The solar deck of a rover is a plywood panel that swings open on hinges. Two cross ribs stiffen it, but the lifting actuator pushes on only one of them. This member ties the two ribs together, so that the other one follows.

Requirements:
- It fits between the ribs, which are 20 mm square welded aluminium tubes with facing sides 400 mm apart.
- Its top lies in one plane with theirs, against the panel. Along its line the panel has a solid land 12 mm wide, with thin pockets on both sides.
- It carries a shear of 40 N from one rib to the other, with both ends held against turning.
- Room below the panel: 50 mm.
- Outdoors, 0 to 45 °C. The panel swells and shrinks with damp.
- Two needed a year.

With both ends held, 40 N over 400 mm gives 40 × 400 / 2 = 8 N·m at each end and nothing in the middle. A 20 × 20 × 1.5 mm tube has 637 mm³, so 13 MPa, which is low even for aluminium softened by welding. A smaller tube would carry that, but the ribs' own section meets them flush above and below and gives a full weld round each end.

I saw 6063-T6 square to 400 mm. The ribs' walls close both ends, so hot air needs a way out during welding: one 3 mm hole in the underside, 140 mm from one end, where bending is less than a third of that at the ends.

The top is 20 mm wide and covers the 12 mm land with 4 mm over on each side. It is bonded there with an elastic adhesive, which lets the wood move.

The part in build123d (millimetres):

```python
"""Middle rib."""

import math
from collections import namedtuple
from build123d import *

TUBE = 20
TUBE_WALL = 1.5
VENT = 3
RIB_X = (-150, 270)
Z = Vector(0, 0, 1)
Drilled = namedtuple("Drilled", "at along d depth tap tap_depth ream sink", defaults=(0, 0, 0, 0))
Tube = namedtuple("Tube", "axis w h start end holes mitres wall", defaults=((0, 0), TUBE_WALL))


def through(at, along, d, thickness, sink=0):
    return Drilled(at, along, d, thickness + 1, sink=sink)


def drill(holes):
    """Takes the holes out of the part that is being built."""
    cutters = []
    for hole in holes:
        r, mouth = (hole.ream or hole.d) / 2, (hole.tap or hole.ream or hole.d) / 2
        side = [(hole.sink / 2, 0), (mouth, hole.sink / 2 - mouth)] if hole.sink else [(mouth, 0)]
        side += [(mouth, hole.tap_depth), (r, hole.tap_depth)] if hole.tap else []
        side += [(r, hole.depth), (0, hole.depth + r * math.tan(math.radians(31))), (0, 0)]
        section = Face(Wire.make_polygon([(u, 0, v) for u, v in side]))
        cutters.append(Plane(hole.at, z_dir=hole.along) * Solid.revolve(section, 360, Axis.Z))
    add(cutters, mode=Mode.SUBTRACT)


MIDDLE_RIB = Tube("X", TUBE, TUBE, RIB_X[0] + TUBE / 2, RIB_X[1] - TUBE / 2, [through((0, 0, -TUBE / 2), Z, VENT, TUBE_WALL + 1)])
tube = MIDDLE_RIB

plane = {"X": Plane.YZ, "Y": Plane.ZX, "Z": Plane.XY}[tube.axis]
with BuildPart() as length:
    with BuildSketch(plane.offset(tube.start - tube.w)):
        Rectangle(tube.w, tube.h)
        Rectangle(tube.w - 2 * tube.wall, tube.h - 2 * tube.wall, mode=Mode.SUBTRACT)
    extrude(amount=tube.end - tube.start + 2 * tube.w)
    for at, mitre, keep in zip((tube.start, tube.end), tube.mitres, (Keep.TOP, Keep.BOTTOM)):
        split(bisect_by=Plane(plane.z_dir * at, z_dir=plane.z_dir - plane.x_dir * math.tan(math.radians(mitre))), keep=keep)
    drill(tube.holes)

result = length.part
```
